- Holds one motor and one rotor shaft of a toy drone at their gear centres.
- Origin: rotor axis at the lower shell's seats; x outward, z up; mm.
- Motor: can 8.5 x 20, axis x -14.4, front face z 1, shaft down with a 5.8 pinion already fitted. It gets hot, about 70 °C. Two 0.7 leads run down its inboard side.
- Shaft: runs in two bronze bushes, 2 x 4 x 2.5, their outer faces at z 0 and 19.9.
- Lower shell: seats at (-14.4, ±8.2) for 1.7 screws, sunk 0.8 into the tops of two 5.4 posts by a round-ended recess, 20.55 overall along y by 4.15 along x, that locates the part and is open between the posts; and a 1.6 hole, 3.5 deep, at x 15.2.
- Upper shell: 3.4 bosses press down at z 1 over both screws; a ring of 6 bore surrounds the shaft's upper end from z 18.4.
- Load: 0.61 N lift upward on the lower bush, 7.4 mN m rotor torque, up to 7,200 rpm.
- 400,000 a year.

Gear centres and a hot motor decide this part. I mould it in glass-filled PA6, which keeps its grip when warm, and core the motor's seat and most of the tube in one mould half. The lower bush's seat is in the other, so the halves must line up.

A plain round press fit would make the force depend on every hundredth of the bore. Instead the seat is 8.6 mm with three ribs, 0.3 mm wide, on an 8.44 mm circle. The ribs crush and the sleeve gives between them. A 6.2 mm hole below lets the pinion through.

The bushes press into 3.96 mm seats at the ends of a 5.6 mm tube, against shoulders, so lift pushes the lower one home. Their centres are 17.4 mm apart.

A 1.8 mm web ties tube to sleeve, and short necks stiffen the ears. The outer peg fixes the angle, and a fork pinches the motor's leads.

The model, in FreeCAD:

```python
"""Drive carrier. Holds the motor and both bushes at the gears' centre distance; two shell screws clamp its ears.

The origin is on the rotor axis, 3 mm above the lower shell's seats: z here is the brief's z less 3.
"""

import math
import FreeCAD as App
import Part
from FreeCAD import Vector

WALL = 0.9
DRAFT = 0.6
MODULE, PINION_TEETH, GEAR_TEETH = 0.4, 12, 60
CENTRES = MODULE * (PINION_TEETH + GEAR_TEETH) / 2
MOTOR_D = 8.5
MOTOR_LEAD_D = 0.7
MOTOR_Z = -2  # front face of the can, on the carrier's plate
MOTOR_SLEEVE, MOTOR_GRIP, MOTOR_SLEEVE_D = 7, 5, 10.4
MOTOR_BORE, MOTOR_RIBS, MOTOR_RIB_W, MOTOR_RIB_ANGLE = 8.6, 3, 0.3, 30  # the can touches only the crush ribs, and the sleeve gives between them
LEAD_CLIP = 1.8  # how far the fork for the motor's leads stands off the sleeve
CARRIER_Z = -3  # underside of the plate
CARRIER_FOOT, CARRIER_EARS = 15.2, [(-CENTRES, 8.2), (-CENTRES, -8.2)]  # from the rotor shaft
CARRIER_PEG_D = 1.5
CARRIER_PEG_L = 2.5
CARRIER_EAR_W = 4
CARRIER_WEB, CARRIER_NECK_H, CARRIER_NECK_GAP = 1.8, 3, 0.3  # the web to the shaft's tube and the ears' necks keep the rotor's whirl above its top speed
BUSH_D = 4
BUSH_L = 2.5
TUBE_D = 5.6
PRESS, BUSH_PRESS, SLIP = 0.06, 0.04, 0.2  # interference of the motor and of a bush; clearance of moulded seats
COWL_TOP = 18
TUBE_TOP = COWL_TOP - WALL - SLIP
CLEAR_D = 2
BOSS_D = 3.4
WIRE_PINCH = 0.05


def slope(angle):
    return math.tan(math.radians(angle))


def peg(d, root, tip, taper=DRAFT, x=0):
    """A round boss or core pin along z: d across at its tip, wider by the draft toward its root."""
    height = abs(tip - root)
    base = Vector(x, 0, min(root, tip))
    if not taper:
        return Part.makeCylinder(d / 2, height, base)
    ends = (d / 2 + height * slope(taper), d / 2)
    bottom, top = ends if tip > root else ends[::-1]
    return Part.makeCone(bottom, top, height, base)


def rib(length, width, root, tip, x=0, y=0):
    """A rib or pad along z: length by width at its tip, wider by the draft toward its root."""
    a, b = length / 2, width / 2
    grow = (tip - root) * slope(DRAFT)
    # a wedge narrows along y, so it is turned upright
    body = Part.makeWedge(-a - grow, root, -b - grow, -b, -a,
                          a + grow, tip, b + grow, b, a)
    body.rotate(Vector(0, 0, 0), Vector(1, 0, 0), 90)
    body.translate(Vector(x, y, 0))
    return body


def slot(start, end, width, height):
    """A plate with round ends, centred on start and end."""
    along = (end - start).normalize() * (width / 2)
    side = Vector(-along.y, along.x, 0)
    outline = [
        Part.LineSegment(start - side, end - side),
        Part.Arc(end - side, end + along, end + side),
        Part.LineSegment(end + side, start + side),
        Part.Arc(start + side, start - along, start - side),
    ]
    wire = Part.Wire([curve.toShape() for curve in outline])
    return Part.Face(wire).extrude(Vector(0, 0, height))


sleeve_top = MOTOR_Z + MOTOR_SLEEVE
plate_h = MOTOR_Z - CARRIER_Z

plate = slot(Vector(-CENTRES, 0, CARRIER_Z), Vector(CARRIER_FOOT, 0, CARRIER_Z), 2 * CARRIER_PEG_D, plate_h)
ears = slot(*[Vector(x, y, CARRIER_Z) for x, y in CARRIER_EARS], CARRIER_EAR_W, plate_h)
for x, y in CARRIER_EARS:
    ears = ears.cut(Part.makeCylinder(CLEAR_D / 2, plate_h, Vector(x, y, CARRIER_Z)))

parts = [ears]
parts.append(peg(TUBE_D, CARRIER_Z, TUBE_TOP))
parts.append(peg(MOTOR_SLEEVE_D, CARRIER_Z, sleeve_top, x=-CENTRES))
for side in (1, -1):
    parts.append(rib(LEAD_CLIP + 0.6, WALL - 0.1, CARRIER_Z, sleeve_top - 0.4,
                     -CENTRES - MOTOR_SLEEVE_D / 2 - LEAD_CLIP / 2 + 0.3,
                     side * (MOTOR_LEAD_D + (WALL - WIRE_PINCH) / 2)))  # fork that pinches the motor's leads
neck = 2 * (CARRIER_EARS[0][1] - CARRIER_NECK_GAP) - BOSS_D
parts.append(rib(CARRIER_EAR_W - 2 * CARRIER_NECK_H * slope(DRAFT), neck, MOTOR_Z, MOTOR_Z + CARRIER_NECK_H, -CENTRES))  # the ears' necks end just short of the upper shell's bosses
parts.append(rib(CENTRES, CARRIER_WEB, MOTOR_Z, sleeve_top - 1, -CENTRES / 2))
parts.append(rib(CARRIER_FOOT - 1, WALL - 0.1, MOTOR_Z, 1, CARRIER_FOOT / 2 - 0.5))

foot_peg = peg(CARRIER_PEG_D - 0.05, CARRIER_Z, CARRIER_Z - CARRIER_PEG_L, x=CARRIER_FOOT)
tip_edges = [e for e in foot_peg.Edges if e.BoundBox.ZMax < CARRIER_Z - CARRIER_PEG_L + 0.01]
parts.append(foot_peg.makeChamfer(0.3, tip_edges))

carrier = plate.fuse(parts).removeSplitter()

carrier = carrier.cut(peg(MOTOR_BORE, sleeve_top, MOTOR_Z, x=-CENTRES))
crush_ribs = []
for i in range(MOTOR_RIBS):  # turned so that the weld line at the fork is hardly bent
    crush_rib = Part.makeBox(WALL, MOTOR_RIB_W, MOTOR_SLEEVE,
                             Vector(MOTOR_D / 2 - WALL / 2, -MOTOR_RIB_W / 2, MOTOR_Z))
    crush_rib.rotate(Vector(0, 0, 0), Vector(0, 0, 1), MOTOR_RIB_ANGLE + i * 360 / MOTOR_RIBS)
    crush_rib.translate(Vector(-CENTRES, 0, 0))
    crush_ribs.append(crush_rib)
carrier = carrier.fuse(crush_ribs).removeSplitter()

cores = [
    peg(MOTOR_D - PRESS, sleeve_top, MOTOR_Z, 0, -CENTRES),
    peg(MOTOR_D - PRESS, sleeve_top, MOTOR_Z + MOTOR_GRIP, x=-CENTRES),  # drafted above the band that grips
    peg(6.2, MOTOR_Z, CARRIER_Z, 0, -CENTRES),  # passes the pinion
    peg(MOTOR_D - PRESS, sleeve_top, sleeve_top - 0.4, 30, -CENTRES),
]
for mouth, way in ((CARRIER_Z, 1), (TUBE_TOP, -1)):
    cores.append(peg(BUSH_D - BUSH_PRESS, mouth, mouth + way * BUSH_L, 0))
    cores.append(peg(BUSH_D - BUSH_PRESS, mouth, mouth + way * 0.3, 30))
cores.append(peg(3, TUBE_TOP - BUSH_L, CARRIER_Z + BUSH_L))
for core in cores:
    carrier = carrier.cut(core)

result = carrier.removeSplitter()
Part.show(result)
```
